This carries the control electronics and the tilting camera's servo inside an underwater vehicle's clear tube, which slides off over it. Datum: the dome's centre; y aft, z up.

- Tube bore 101.6. Flanges of 83 bore end at y 33 and begin again at y 298.
- A heat plate supports the rear: top at z 10, from y 174, M3 threads at x ±42, y 182 and 280.
- Above: computer, holes x ±24.5, y 45 and 103; modem, x ±28.5, y 174 and 210; taped autopilot, 50 x 81, at y 256.
- Below: supply board, x ±32, y 47 and 95; two bus bars, 86 x 12 x 6, holes x ±38.5, minus at y 108, plus at y 148. The minus wires run aft under the plus bar. A dropped tool mustn't bridge them.
- Micro servo, case 22.8 x 12.2, ear holes 27.8 apart, output axis along x through the datum. Its flat lead, 3.3 x 1.1, leaves the case's front end, on the -x side of the ears.
- Dry. Two a year.

Boards on both faces, a servo ahead and a round tube outside would mean many small brackets. One PA12 powder print replaces them.

The shelf is 94 wide, 261 long and 3 thick, and its underside lies on the heat plate at z 10. Ahead of that plate it would be limp, so two side ribs reach 20 down and end just short of the plate. A 100.2 ring at the front rides in the 101.6 bore, carries the nose, and guides the tube as it slides on.

The boards stand on 5 mm bosses with pilot holes for tapping screws. The minus bar's bosses are 16 high, so its wires pass under the plus bar. A 2 mm wall, 20 deep, stands midway between the bars, 13 from each. It keeps a straight tool from touching both bars, but terminals that stand well proud of them still need covers. Slots beside the boards let leads through the shelf.

The servo's arm, 6 thick, runs forward through the flange's bore and puts the output axis on the dome's centre. The servo goes in with its lead on: the lead is 1.1 thick and must pass the arm's window beside the case. A window 23.3 long would leave only 0.5, so this one is 24.3 long and leaves 1.5 ahead of the case while that is held against the window's aft end. The ear screws then set the servo's place, and 1 mm of wall stays beside each pilot hole.

The part in FreeCAD (millimetres):

```python
"""Electronics tray."""

import math

import FreeCAD as App
import Part
from FreeCAD import Vector

CLEAR = {2: 2.4, 3: 3.4, 4: 4.5, 5: 5.5, 6: 6.6}  # clearance holes by thread
SERVO_CL = 22.8  # case length
SERVO_W = 12.2  # case width
SERVO_HX = 27.8  # pitch of the ear holes along the case
SERVO_AX = 6.1  # output's axis from the nearer end of the case
SERVO_WIRE = 1.1  # width of one wire in the flat lead
HOUSING_Y, HOUSING_L = 228, 305
MAIN = {"od": 114.3, "id": 101.6, "seat": 102.6, "bore": 83, "circle": 107.5, "face": 92, "radial": 98}  # face, radial: bores of the O-rings
LIP = 9
FLANGE_SPIGOT = 20
DOME_FLANGE = (101, 4)
DOME_Y = HOUSING_Y - LIP - DOME_FLANGE[1]
TRAY_Y = (36, HOUSING_Y + HOUSING_L - FLANGE_SPIGOT - DOME_Y)
TRAY_RING, SHELF_W, SHELF_Z, BOSS_H = 4, 94, (10, 13), 5
SINK_Y = 174
SHELF_SCREWS = [(s * 42, y) for s in (-1, 1) for y in (182, 280)]
COMPUTER_Y = 84
COMPUTER_HOLES = [(x, y) for x in (-24.5, 24.5) for y in (-39, 19)]
MODEM_Y = 192
MODEM_HOLES = [(x, y) for x in (-28.5, 28.5) for y in (-18, 18)]
SUPPLY_Y = 71
SUPPLY_HOLES = [(x, y) for x in (-32, 32) for y in (-24, 24)]
BUS = {"minus": (108, 16), "plus": (148, BOSS_H)}  # y, and height of the bosses: the minus wires pass under the plus bar
BUS_SCREW_X = 38.5
BARRIER_Y, BARRIER_T, RIB_Z = 128, 2, -10  # a wall stands between the poles
TRAY_WAYS, WAY_X, WAY_W = ((60, 24), (166, 14)), 40, 7  # y and length of the slots for leads through the shelf
SERVO_X, SERVO_ARM_T = 3, 6
SERVO_HOLES = [SERVO_CL / 2 - SERVO_AX + s * SERVO_HX / 2 for s in (-1, 1)]


def post(x, y, d, z0, z1):
    """A cylinder along z."""
    return Part.makeCylinder(d / 2, z1 - z0, Vector(x, y, z0))


def brick(x, y, z):
    """A box between the given limits."""
    return Part.makeBox(abs(x[1] - x[0]), abs(y[1] - y[0]), abs(z[1] - z[0]), Vector(min(x), min(y), min(z)))


front, back = TRAY_Y[0], TRAY_Y[1] - 1
above = [(x, COMPUTER_Y + y) for x, y in COMPUTER_HOLES] + [(x, MODEM_Y + y) for x, y in MODEM_HOLES]
below = [(x, SUPPLY_Y + y, BOSS_H) for x, y in SUPPLY_HOLES] + [(s * BUS_SCREW_X, y, high) for s in (-1, 1) for y, high in BUS.values()]

ring = Part.makeCylinder(MAIN["id"] / 2 - 0.7, TRAY_RING, Vector(0, front, 0), Vector(0, 1, 0))
ring = ring.cut(Part.makeCylinder(MAIN["bore"] / 2 + 3, TRAY_RING + 2, Vector(0, front - 1, 0), Vector(0, 1, 0)))
solids = [brick((-SHELF_W / 2, SHELF_W / 2), (front, back), SHELF_Z)]
cuts = []
for s in (-1, 1):
    solids.append(brick((s * (SHELF_W / 2 - 3), s * SHELF_W / 2), (front, SINK_Y - 0.5), (RIB_Z, SHELF_Z[0])))  # ribs
    y, high = BUS["minus"]
    solids.append(brick((s * BUS_SCREW_X, s * (SHELF_W / 2 - 3)), (y - 1.5, y + 1.5), (SHELF_Z[0] - high, SHELF_Z[0])))  # webs to the tall bosses
solids.append(brick((3 - SHELF_W / 2, SHELF_W / 2 - 3), (BARRIER_Y - BARRIER_T / 2, BARRIER_Y + BARRIER_T / 2), (RIB_Z, SHELF_Z[0])))

for y, length in TRAY_WAYS:
    for x in (-WAY_X, WAY_X):
        way = brick((x - WAY_W / 2, x + WAY_W / 2), (y - length / 2, y + length / 2), SHELF_Z)
        cuts.append(way.makeFillet(2, [e for e in way.Edges if e.BoundBox.ZLength > 1]))
for x, y in SHELF_SCREWS:
    cuts.append(post(x, y, CLEAR[3], *SHELF_Z))

# arm for the tilt servo
x0 = SERVO_X - SERVO_ARM_T
low, high, end = 1.5 - 23 / 2, 1.5 + 23 / 2, front + 6
start = Vector(x0, 0, high)
meet = Vector(x0, math.sqrt(13**2 - low**2), low)
outline = Part.Wire([
    Part.Arc(start, Vector(x0, -13, 0), meet).toShape(),
    Part.LineSegment(meet, Vector(x0, end, low)).toShape(),
    Part.LineSegment(Vector(x0, end, low), Vector(x0, end, high)).toShape(),
    Part.LineSegment(Vector(x0, end, high), start).toShape(),
])
arm = Part.Face(outline).extrude(Vector(SERVO_ARM_T, 0, 0))
mid = sum(SERVO_HOLES) / 2
case_l, case_w = SERVO_CL + SERVO_WIRE + 0.4, SERVO_W + 0.5  # the lead passes beside the case
arm = arm.cut(brick((x0 - 1, SERVO_X + 1), (mid - case_l / 2, mid + case_l / 2), (-case_w / 2, case_w / 2)))
for y in SERVO_HOLES:
    arm = arm.cut(Part.makeCylinder(0.75, SERVO_ARM_T + 2, Vector(x0 - 1, y, 0), Vector(1, 0, 0)))
solids.append(arm)

for x, y in above:
    solids.append(post(x, y, 6, SHELF_Z[1], SHELF_Z[1] + BOSS_H))
    cuts.append(post(x, y, 1.7, SHELF_Z[1] - 3, SHELF_Z[1] + BOSS_H))
for x, y, high in below:
    solids.append(post(x, y, 7, SHELF_Z[0] - high, SHELF_Z[0]))
    cuts.append(post(x, y, 2.3, SHELF_Z[0] - high, SHELF_Z[1]))

result = ring.multiFuse(solids).removeSplitter().cut(cuts).removeSplitter()
Part.show(result)
```
